One pad is wanted for three places in a small cleaning robot, 300,000 a year in all. Each takes up scatter in a bought part and keeps it from rattling.

- On a motor's flat side: gap 1.4 mm, between two ribs 12.4 mm apart.
- Under a standing motor's rear boss, 10 mm across: gap 1.4 mm. A 3.2 mm anvil must pass through the middle to back the shaft while a fan wheel is pressed on.
- On a round cell, 18.6 mm across: gap 1.4 mm, between two ribs 12.6 mm apart.
- Motors may be 0.3 mm oversize, and cells may stand 0.4 mm higher.
- Push no more than about 10 N, as one pad bears on a thin screwed lid.
- It must stay in place during assembly, whichever way up.

The tightest of the three places sets each size. Eleven millimetres across covers the 10 mm boss and drops between ribs 12.4 mm apart. A 4 mm hole lets the 3.2 mm anvil through; the other two places do not need it, but one shape for all saves a tool and a mix-up.

At 2 mm thick the pad is squeezed by 30 % in a 1.4 mm gap. With the highest cell the gap falls to 1.0 mm and the squeeze rises to 50 %, which closed-cell EVA foam still allows. Its face is π/4 × (11² − 4²) = 82 mm², so 8 N means only 0.1 MPa. The actual push is to be measured on the chosen foam.

A flat ring is die-cut from self-adhesive sheet, and the adhesive holds it upside down until the part is in.

The part in OpenSCAD (millimetres):

```openscad
// Foam pad.

$fn = 96;

FOAM_D = 11;
FOAM_HOLE = 4;
FOAM_T = 2;

eps = 0.01;

difference() {
    cylinder(d = FOAM_D, h = FOAM_T);
    translate([0, 0, -eps])
        cylinder(d = FOAM_HOLE, h = FOAM_T + 2 * eps);
}
```
